- Carries and turns the rotor of a wood mill at 1,800 rpm.
- Datum: the rotor's middle; plus is the drive side.
- Bearings centred at ±500 mm, on adapter sleeves that clamp on 50 mm.
- Rotor hubs centred at ±377 mm, and a pulley bush from +555 to +600 mm. All are taper bushes for 50 mm, each with a 14 × 9 × 40 mm round-ended key.
- Torque: 160 N·m from pulley to hubs.
- Belt pull: 2.8 kN at +586 mm. The rotating parts weigh 172 kg in all.
- The near bearing's housing ends at −548 mm; nothing limits the shaft beyond it.
- Dusty air, years of daily running.
- 60 a year, so set-ups count.

Every seat clamps on the same 50 mm, so the shaft needs no steps. It is one length of ground C45 bar, 1,155 mm long, and all seats run true to each other as bought. That saves turning and grinding.

Three keyways, 14 mm wide, 5.5 mm deep and 40 mm long, lie in one line and are milled in one set-up. Their round ends match the keys. Torque puts 6.4 kN on a key's flank, about 71 MPa over its straight part.

The most loaded keyway is at the drive-side hub. Even if their moments add up, belt pull and weight bend it with at most about 300 N·m, which is 28 MPa on the section left.

The drive end is flush with the pulley bush at +600 mm. The other end has a centre hole and stops at −555 mm, 7 mm outside the near bearing's housing, because nothing sits on it there. A shaft of 1,250 mm would leave 102 mm of bare steel spinning outside the housing, where it can catch a sleeve or a hand.

CAD program (CadQuery, mm):

```python
"""Shaft."""

import cadquery as cq

THICK = 10
SHAFT_D, SHAFT_L, NEAR_END, CENTRE_HOLE = 50, 1155, 555, (4, 10, 8)  # near end 7 mm outside the bearing's housing
FAR_END = SHAFT_L - NEAR_END
KEY_W, KEY_H, KEY_DEPTH, KEY_L = 14, 9, 5.5, 40  # DIN 6885 A for 50 mm
DISCS = 5
DISC_PITCH = 188
DISC_YS = [(k - (DISCS - 1) / 2) * DISC_PITCH for k in range(DISCS)]
STACK_END = DISC_YS[-1] + THICK / 2
HUB_L = 32
HUB_FLANGE = (95, 12)
HUB_Y = STACK_END + HUB_FLANGE[1] - HUB_L / 2
BUSH_L = 45
PULLEY_Y = FAR_END - BUSH_L
KEY_YS = (-HUB_Y, HUB_Y, PULLEY_Y + KEY_L / 2)

pilot, mouth, depth = CENTRE_HOLE
shaft = (
    cq.Workplane("XZ")
    .polyline(
        [
            (0, -NEAR_END + depth + 0.3 * pilot),
            (pilot / 2, -NEAR_END + depth),
            (pilot / 2, -NEAR_END + (mouth - pilot) / 2),
            (mouth / 2, -NEAR_END),
            (SHAFT_D / 2, -NEAR_END),
            (SHAFT_D / 2, FAR_END),
            (0, FAR_END),
        ]
    )
    .close()
    .revolve(360, (0, 0), (0, 1))
)
keys = (
    cq.Workplane("YZ")
    .workplane(offset=SHAFT_D / 2 - KEY_DEPTH)
    .pushPoints([(0, y) for y in KEY_YS])
    .slot2D(KEY_L, KEY_W, 90)
    .extrude(KEY_H)
)

result = shaft.cut(keys)
```
